Hold an M8 x 1 inductive sensor, 40 mm long, under the deck of a rotary table so that it looks at a flag near the middle.

Distances are from the table's axis, heights from the deck's underside. The sensor lies along a radius, 19 mm down, its face 44 mm out, its lead leaving outward. Two nuts, 13 across flats and 4 thick, fix it and set its gap. A gear wheel of 68.4 mm radius turns above the sensor, from 1 to 8 mm down. The deck has two M4 threads 89 mm out, 8 mm either side of the sensor's line; the deck's edge is at 100 mm and the wall at 103 mm. The screws go in from below with the sensor already fitted.

The sensor weighs 15 g, so nothing but its lead pulls on it. Dry, indoors. 300 a year.

The bracket is an angle of 2 mm DC01: laser, one bend, zinc. With a 15 g sensor, the neighbours decide the sizes.

The leg has to stand outside the gear but still grip the sensor's body, which ends 84 mm out. Its inner face is at 72 mm, 3.6 mm from the teeth, and the inner nut passes 3.5 mm below the gear. The leg is 29 mm deep, so the centre of the sensor's 8.4 mm hole is 10 mm from its lower edge, enough for the nuts' corners at 7.5 mm.

The foot points outward, 26 mm long, and ends 2 mm inside the deck's edge. Its two 4.5 mm holes are therefore behind the sensor's body, and a key reaches both screws on either side of the lead. The bracket is 40 mm wide, with its corners rounded to 2 mm.

CAD program (OpenSCAD, mm):

```openscad
/* Sensor bracket. */

$fn = 96;
eps = 0.01;

CLEARANCE_4 = 4.5;
BOX_H = 101;
SHEET = 2;
BEND_R = 1;
BEND_OUT = BEND_R + SHEET;
DECK_T = 8;
DECK_TOP = BOX_H - SHEET;
DECK_Z = DECK_TOP - DECK_T;
SENSOR_Z = 72;
SENSOR_HOLE = 8.4;
HOLDER_W = 40;
HOLDER_FOOT = 26;
HOLDER_DROP = 29;
HOLDER_CORNER = 2;
HOLDER_SCREW_X = -17;
HOLDER_PITCH = 16;
HOLDER_SCREWS = [for (side = [-1, 1]) [HOLDER_SCREW_X, side * HOLDER_PITCH / 2]];

function arc(c, r, from, to, n = $fn / 4) =
    [for (i = [0:n]) let (a = from + (to - from) * i / n) c + r * [cos(a), sin(a)]];

// A bent strip, seen along y: the outer corner at the origin, the foot toward -x, the leg toward -z.
module angle_section(foot, drop) {
    bend = [-BEND_OUT, -BEND_OUT];
    polygon(concat(
        [[-foot, 0]],
        arc(bend, BEND_OUT, 90, 0),
        [[0, -drop], [-SHEET, -drop]],
        arc(bend, BEND_R, 0, 90),
        [[-foot, -SHEET]]
    ));
}

// The waste outside a rounded corner at the origin, with the sheet toward +x and +y.
module corner_waste(r) {
    linear_extrude(SHEET + 2 * eps)
        difference() {
            translate([-eps, -eps]) square(r + eps);
            translate([r, r]) circle(r);
        }
}

module holder() {
    difference() {
        rotate([90, 0, 0])
            linear_extrude(HOLDER_W, center = true)
                angle_section(HOLDER_FOOT, HOLDER_DROP);

        for (side = [0, 1]) mirror([0, side, 0]) {
            translate([-HOLDER_FOOT, -HOLDER_W / 2, -SHEET - eps])
                corner_waste(HOLDER_CORNER);
            translate([-SHEET - eps, -HOLDER_W / 2, -HOLDER_DROP])
                rotate([90, 0, 90])
                    corner_waste(HOLDER_CORNER);
        }

        for (p = HOLDER_SCREWS)
            translate([p[0], p[1], -SHEET - eps])
                cylinder(h = SHEET + 2 * eps, d = CLEARANCE_4);

        translate([-SHEET - eps, 0, SENSOR_Z - DECK_Z])
            rotate([0, 90, 0])
                cylinder(h = SHEET + 2 * eps, d = SENSOR_HOLE);
    }
}

holder();
```
